Background: on an elliptical trainer each pedal arm hangs from a swinging leg, and the handlebar is fixed to the same leg's top. This part is the long member of that leg.

Requirements:
- Join a pivot hub, 60 mm diameter, to a bearing boss, 55 mm diameter and 70 mm long. Their axes are parallel, 968 mm apart, and both cross the machine. Both are welded on.
- Pass a 54 mm wide slot in the cover round the hub.
- Carry 2,260 N along the leg from the pedal arm, which sits 95 mm to one side of this member's centre line.
- Carry 174 N·m of fore-and-aft bending at the hub, from a 300 N pull on the handle.
- Swing freely, millions of times, in a dry room.
- 20,000 a year.

The load bends the leg two ways at once: 2,260 N × 95 mm = 215 N·m sideways and 174 N·m fore and aft, together 277 N·m. A round tube is equally strong in every direction, and it is light to swing.

I take 50 × 2 mm in S355. Its 3,480 mm³ give 80 MPa in bending, plus 7.5 MPa of direct thrust. That is a quarter of yield, which is ample for the hardest single push. It does not clear the welds for millions of strides: a fillet weld round a tube's end stands a range of only about 40 MPa for two million cycles, whatever the steel's grade, and 87 MPa at every stride would crack it after some 200,000. Most strides load the leg less, but how much less is still open, so the welded leg must pass an endurance run at the heaviest user's stride loads before it goes into production. If it cracks, the wall must grow inward to 6 mm, and the welds must thicken with it. That brings the 87 MPa down to 37 MPa, below the 40 MPa, but adds nearly 4 kg to the leg. The 50 mm diameter passes the cover's slot with 2 mm on each side and is narrower than both the hub and the boss, so each end can wrap round its neighbour.

The tube is sawn to 937 mm. Its ends are then coped across, to 60 mm diameter at the hub and 55 mm at the boss. The curved ends locate the tube in the welding jig and give a long weld. Powder coat follows welding.

CAD program (FreeCAD, mm):

```python
"""Leg tube."""

import FreeCAD as App
import Part
from FreeCAD import Vector

HUB_D = 60
LEG_L = 968
BOSS_R = 27.5
d, wall = 50, 2
start, end = 17, LEG_L - 14
LEG_HOLES = [(0, HUB_D), (LEG_L, 2 * BOSS_R)]

origin = Vector(start, 0, 0)
axis = Vector(1, 0, 0)
outer = Part.makeCylinder(d / 2, end - start, origin, axis)
inner = Part.makeCylinder(d / 2 - wall, end - start, origin, axis)
part = outer.cut(inner)

# Axis along +y, with the cylinder seam at +z, clear of the tube
across = App.Rotation(Vector(1, 1, 1), -120)
for x, hole_d in LEG_HOLES:
    hole = Part.makeCylinder(hole_d / 2, 54)
    hole.Placement = App.Placement(Vector(x, -28, 0), across)
    part = part.cut(hole)

result = part
Part.show(result)
```
